- Anchors a hitch frame in a socket in a pickup's bed. Datum: the socket's top face; the lip is 14 mm thick.
- It passes an obround opening, 41 x 27 mm. There is room to 39 mm below the face.
- A 12.73 mm lock pin is pressed through it, centred 20.4 mm down. A quarter turn hooks this under the lip.
- Above the face sit a 5 mm washer with a 26.2 mm bore, then a nut, 26.5 mm tall, with 1-14 UNS thread. The nut goes on from the top and can rise 3.1 mm.
- The frame drops over the post. Its 23 mm bore runs from 42.6 mm up to its top, at 85.6 mm.
- A 12.7 mm pin crosses frame and post 53.9 mm up. It must enter only when the lock pin is hooked; it then lies parallel to it.
- Loads: 21.9 kN down or 11.9 kN up, with 6.7 kN sideways.
- Road salt. 4,000 a year.

Side load decides the material. It bends the post by 6.7 kN x 54 mm = 0.36 kN·m. At the thread's root, about 23.2 mm across, that is 295 MPa, and the downward load adds 52 MPa. Structural steel would be at its limit, so I take 42CrMo4 bar that comes hardened and tempered to 30 HRC, and needs no heat treatment after turning.

The foot is 25.4 mm across, for the thread and the washer. Above the thread it steps down by a cone to a 22.2 mm shank, which the nut slides over and which has 0.4 mm of room all round in the frame. The length of 120 mm ends level with the frame's top. Left bare, it would rust in road salt and could seize the nut, so I have it zinc plated, 8 µm thick, and passivated. That adds 0.032 mm to the thread's pitch diameter, which the 0.043 mm allowance of class 2A takes up. At 30 HRC the steel needs no baking after plating. The lower hole is reamed after plating, as zinc would narrow it by 0.016 mm and tighten a press fit of only 0.03 mm. The nut will wear the zinc on the thread, so the thread is greased as well.

The two cross holes are parallel, so the frame's pin cannot enter until the anchor is locked. The lower one is reamed to 12.7 mm for the press fit, and the upper is 13.5 mm.

The model, in CadQuery:

```python
"""Post. Z = 0 is its foot, 34.4 mm below the socket's top face; +Z is up."""

import cadquery as cq

TUBE = 63.5
RELEASE_HOLE = 13.5
POST_L, POST_D, SHANK_D, POST_CHAMFER = 120, 25.4, 22.2, 1.6
THREAD_TO = 70
LOCK_HOLE = 12.7  # reamed after zinc plating, for the press fit
LOCK_Z = 14
BEAM_Z = POST_L - TUBE / 2

foot, shank, c = POST_D / 2, SHANK_D / 2, POST_CHAMFER
post = (
    cq.Workplane("XZ")
    .polyline([(0, 0), (foot - c, 0), (foot, c), (foot, THREAD_TO - (foot - shank)), (shank, THREAD_TO),
               (shank, POST_L - c), (shank - c, POST_L), (0, POST_L)])
    .close()
    .revolve(360, (0, 0, 0), (0, 1, 0))
)

# Both holes are parallel, so the release pin enters only with the anchor locked
holes = (
    cq.Workplane("XZ")
    .moveTo(0, LOCK_Z).circle(LOCK_HOLE / 2)
    .moveTo(0, BEAM_Z).circle(RELEASE_HOLE / 2)
    .extrude(POST_D, both=True)
)

result = post.cut(holes)
```
